- Carries two bronze rollers on the moving contact carrier of a circuit breaker pole. A sprung rocker pushes the rollers up to hold the contacts open.
- Distances count from the pole's middle plane, the same on both sides. The pin passes through six 3 mm steel plates with 8 mm holes reamed in line; their inner faces stand at 13, 37.5 and 56.5 mm.
- Each roller has an 8 mm bore, 12 mm outside diameter and 8 mm length. It sits against the outside of the middle plate, must turn freely and must not wander outwards.
- Insulating walls stand at 62 mm.
- Load: 26 N on each roller, from 2.3 N m at a 44.5 mm lever, shared by two.
- The carrier swings 20 degrees at each operation, in a dry indoor switchboard.
- The pin goes in from one side, by hand, after the plates are welded.
- 1,500 a year.

The pin has to slide through six plates and then keep two rollers in place, so it is one plain diameter with a clip groove outside each roller. A head or shoulder would not pass the holes.

At 7.9 mm it has 0.1 mm of play in the 8 mm holes and rollers. Strength doesn't set this size. The weakest section is the 6 mm groove, where the outer plate's reaction of 7 N at 7.4 mm gives 52 N mm / 21.2 mm³ = 2.45 MPa.

The grooves start 49.1 mm from the middle. Plate and roller fill 48.5 mm of that, which leaves 0.6 mm for the roller to turn freely. Each groove is 0.8 mm wide for a 0.7 mm clip.

The length of 119 mm brings the ends flush with the outer plates, so these support the pin beyond the rollers and nothing reaches the walls. It is turned from C45 and nickel-plated, because the bronze rollers run directly on it. Chamfers of 0.5 mm lead it from hole to hole.

CAD program (build123d, mm):

```python
"""Lift pin."""

from build123d import *

PIN_D = 7.9
PIN_CHAMFER = 0.5
CLIP_GROOVE = 6
CLIP_D = 12
GROOVE_W = 0.8
CLIP_LAND = 2
END_PLAY = 0.3
PLATE_T = 3
ARM_X = 56.5
CAGE_X = 37.5
ROLLER_L = 8
UP = (Align.CENTER, Align.CENTER, Align.MIN)
CARRIER_W = 2 * (ARM_X + PLATE_T)
SPINDLE_GRIP = CAGE_X + PLATE_T + END_PLAY
LIFT_GRIP = SPINDLE_GRIP + ROLLER_L + END_PLAY


def ring(outside, bore, length):
    with BuildPart() as part:
        Cylinder(outside / 2, length, align=UP)
        Hole(bore / 2)
    return part.part


grip = LIFT_GRIP
length = CARRIER_W
d = PIN_D

with BuildPart() as part:
    Cylinder(d / 2, length or 2 * (grip + GROOVE_W + CLIP_LAND))
    chamfer(part.edges().filter_by(GeomType.CIRCLE), PIN_CHAMFER)
    with Locations((0, 0, grip), (0, 0, -grip - GROOVE_W)):
        add(ring(CLIP_D, CLIP_GROOVE, GROOVE_W), mode=Mode.SUBTRACT)

result = part.part
```
